- Top of a van's sensor mast. It carries a spinning lidar, the cover round it, and one forward camera.
- Datum: the lidar's axis and base. Angles run from the van's left toward the rear.
- Below: three pillars with M6 threads on a 122 mm circle, at 90, 210 and 330 degrees.
- Above: the lidar, 102 mm across, 1.05 kg, 12 W, with M6 threads on a 70 mm circle at 30, 150 and 270 degrees and a plug under its middle, in a collar 18 mm across. Three M4 posts for the cover stand on the 122 mm circle at 60, 120 and 270 degrees.
- The camera looks forward, 58 mm below the base. Its M22 barrel has flats 20 mm apart.
- Room inside the cover: 109 mm ahead, 85 behind, 78 to each side.
- Sheltered from rain. 3,000 a year.

All three loads meet here, so one piece keeps lidar and camera in line with each other. A 140 mm disc covers the 122 mm circle with 9 mm of edge and fits inside the cover. A 40 mm wide tab runs forward and bends down 105 mm ahead of the axis, which brings the camera to its height without a second bracket.

The lidar is light, so 3 mm of aluminium 5052-H32 is chosen for stiffness. It also spreads the lidar's 12 W. Under the cover it needs no paint.

Laser cutting gives every hole in one setting: 6.6 mm for the M6 screws, 5.4 mm for clinch nuts under the cover's posts, and 26 mm for the plug. The camera's hole has two flats, so that it cannot turn.

The model, in CadQuery:

```python
"""Lidar plate. Carries the lidar and its cover, the pedestal; the tab carries the forward camera.
x is to the van's left, y runs rearward from the front axle, z is up from the road: the lidar's axis stands at x = 0, y = -35, and its base at z = 2078."""

import math
import cadquery as cq

LIDAR_Y = -35
LIDAR_Z = 2078
LIDAR_PCD = 70
MAST_CAMERA_Z = 2020
CAMERA_FLATS = 20
MAST_PCD = 122
MAST_T = 3
CLINCH_NUTS = {4: (5.4, 7.9, 2), 6: (8.7, 11, 4)}  # hole, body, height
CAMERA_HOLE = 22.5
BEND_RADIUS = 4  # inside the bend


def ring(diameter, count, start=0, at=(0, 0)):
    turns = [math.radians(start + 360 * k / count) for k in range(count)]
    return [(at[0] + diameter / 2 * math.cos(a), at[1] + diameter / 2 * math.sin(a)) for a in turns]


PILLARS = ring(MAST_PCD, 3, 90, (0, LIDAR_Y))
MAST_TAB_Y = -140
PEDESTAL_POSTS = [ring(MAST_PCD, 1, turn, (0, LIDAR_Y))[0] for turn in (60, 120, 270)]

under = LIDAR_Z - MAST_T
outer = BEND_RADIUS + MAST_T

# The bent tab, drawn from the side
tab = (
    cq.Workplane("YZ")
    .moveTo(LIDAR_Y, LIDAR_Z)
    .lineTo(MAST_TAB_Y + outer, LIDAR_Z)
    .tangentArcPoint((-outer, -outer))
    .lineTo(MAST_TAB_Y, MAST_CAMERA_Z - 24)
    .lineTo(MAST_TAB_Y + MAST_T, MAST_CAMERA_Z - 24)
    .lineTo(MAST_TAB_Y + MAST_T, under - BEND_RADIUS)
    .tangentArcPoint((BEND_RADIUS, BEND_RADIUS))
    .lineTo(LIDAR_Y, under)
    .close()
    .extrude(20, both=True)
)

# Its two flats keep a camera from turning.
keyed_hole = (
    cq.Sketch()
    .circle(CAMERA_HOLE / 2)
    .rect(CAMERA_HOLE + 1, CAMERA_FLATS + 0.1, mode="i")
)

plate = (
    cq.Workplane("XY", origin=(0, 0, under))
    .center(0, LIDAR_Y)
    .circle((MAST_PCD + 18) / 2)
    .extrude(MAST_T)
    .union(tab)
    .copyWorkplane(cq.Workplane("XY", origin=(0, 0, LIDAR_Z)))
    .pushPoints(PILLARS + ring(LIDAR_PCD, 3, 30, (0, LIDAR_Y)))
    .hole(6.6, MAST_T)
    .pushPoints(PEDESTAL_POSTS)
    .hole(CLINCH_NUTS[4][0], MAST_T)
    .pushPoints([(0, LIDAR_Y)])
    .hole(26, MAST_T)
    .copyWorkplane(cq.Workplane("XZ", origin=(0, MAST_TAB_Y, MAST_CAMERA_Z)))
    .placeSketch(keyed_hole)
    .cutBlind(-5)
)

result = plate
```
